Design the front part of the housing for a 1.1 kg lithium drone battery that is pushed into its bay nose first. Datum: the middle of the nose face, with y aft and z up, in mm.

- A tail cap closes the housing at y 110, where the outside measures 75 wide by 72 high.
- The cell pack is 65 wide, 57 high and 142 long, starts at y 14 and is centred at z −2.5. Soft pads 4 thick surround it; the front one is 58 by 48.
- A connector 18 by 8 sits in the nose at z 29.
- Two guides, 1.3 wide, hang from the bay's roof. Their inner faces stand at x ±21.3 at the nose and ±22.3 at y 100; their lower edges at z 30.1 and 31.1. From there they taper to their ends at y 106.
- The rails below rise 1.1 toward the nose.
- It must not feed a flame. Landings reach 3 g.
- 3,000 a year.

The housing holds cells that can burn, so I choose flame-retardant PC-ABS. It is injection moulded as a deep cup with 1.5 mm walls, drawn along its length.

A cup 110 mm deep needs draft. At 0.55 degrees each side moves in by 1.06 mm toward the nose, which matches the rise of the rails, so the battery is carried along its length.

Two grooves in the top take the guides. They are 3.4 mm wide at the back and about 5.5 mm at the nose, where the guides enter. That widening also lets the mould draw. The grooves' inner flanks do the guiding, with 0.1 mm of play. Upside down, the battery has no grooves for the guides and won't go in.

Inside the nose, four ribs press 1 mm into the front pad. They keep the pack from sliding forward in a hard landing, while the pad below takes the downward load, and they leave room for the connector's leads. The nose has one opening, for the connector. At the connector's own size, 18 by 8, it would leave no play to insert and glue it, so I make it 18.2 by 8.2, which gives 0.1 mm on each side.

The part in build123d (millimetres):

```python
"""Battery case, in the aircraft's frame: the brief's datum, the middle of the nose face, lies at x 0, y -78, z 260."""

import math
from build123d import *

WALL, DRAFT = 1.5, 1.0
BATTERY_WIDTH = 75
BATTERY_HEIGHT = 72
BATTERY_FRONT, BATTERY_Z, BATTERY_SEAM, BATTERY_DRAFT = -78, 260, 32, 0.55
GROOVE_X = 24
GROOVE_W = 3.4
GROOVE_DEPTH = 5
CELLS_FRONT = -64
CELLS_Z = 257.5
PAD_T = 4
END_PAD = (58, 48)
PLUG_Z = 289


def tan(degrees):
    return math.tan(math.radians(degrees))


def outline(corners, plane=Plane.XY, inset=0, radius=0):
    """A face from counter-clockwise corners (x, y) or (x, y, radius), moved inward by inset."""
    flat = [Vector(c[0], c[1]) for c in corners]
    moved = []
    for a, b, c in zip(flat[-1:] + flat, flat, flat[1:] + flat[:1]):
        m, n = (Vector(0, 0, 1).cross(side).normalized() for side in (b - a, c - b))
        moved.append(b + (m + n) * (inset / (1 + m.dot(n))))
    with BuildSketch() as sketch:
        Polygon(*moved, align=None)
        for corner, point in zip(corners, moved):
            if r := corner[2] if len(corner) > 2 else radius:
                fillet(sketch.vertices().sort_by_distance(point)[0], r)
    return plane * sketch.face()


def oblong(x0, x1, y0, y1):
    return [(x0, y0), (x1, y0), (x1, y1), (x0, y1)]


def centred(width, height, x=0, y=0):
    return oblong(x - width / 2, x + width / 2, y - height / 2, y + height / 2)


def across_y(y):
    """The plane at y, with x and z as its axes."""
    return Plane.XZ.offset(-y)


def blend(*faces):
    return Solid.make_loft([face.outer_wire() for face in faces], ruled=True)


def drafted(corners, z0, z1, radius=0, draft=DRAFT, plane=Plane.XY):
    """A prism that narrows from z0 to z1."""
    return blend(outline(corners, plane.offset(z0), 0, radius), outline(corners, plane.offset(z1), abs(z1 - z0) * tan(draft), radius))


def slab(corners, plane, start, end, radius=0):
    return Solid.extrude(outline(corners, plane.offset(start), 0, radius), plane.z_dir * (end - start))


CUT = Mode.SUBTRACT


def battery_lean(y):
    """How far the case's draft has drawn its walls in at y."""
    return (BATTERY_SEAM - y) * tan(BATTERY_DRAFT)


def battery_section(y, inset, tail=0):
    return outline(centred(BATTERY_WIDTH - 1.6 * tail, BATTERY_HEIGHT - tail, 0, BATTERY_Z), across_y(y), inset, max(6 - inset, 3))


def battery_grooves(wall=0):
    """Two grooves along the top, open at the nose, where the draft makes them widest.."""
    ends = (BATTERY_SEAM - WALL + wall, BATTERY_FRONT)
    return [blend(*(outline(centred(GROOVE_W, 2 * GROOVE_DEPTH, x, BATTERY_Z + BATTERY_HEIGHT / 2), across_y(y), -battery_lean(y) - wall, 0.4 + wall) for y in ends)) for x in (-GROOVE_X, GROOVE_X)]


def battery_nose(wall=0):
    return blend(battery_section(BATTERY_SEAM, wall), battery_section(BATTERY_FRONT + wall, battery_lean(BATTERY_FRONT) + wall)).cut(*battery_grooves(wall))


END_RIBS = [-25, -9, 9, 25]  # the front pad lies against these

with BuildPart() as case:
    add(battery_nose())
    add(battery_nose(WALL), mode=CUT)
    add([drafted(centred(1.3, END_PAD[1], x, CELLS_Z), -BATTERY_FRONT - 1, PAD_T - CELLS_FRONT - 1, plane=Plane.XZ, draft=0.6) for x in END_RIBS])
    add(slab(centred(18.2, 8.2, 0, PLUG_Z), Plane.XZ, -BATTERY_FRONT - 3, -BATTERY_FRONT + 1, 0.6), mode=CUT)  # 0.1 of play round the connector, for its glue

result = case.part
```
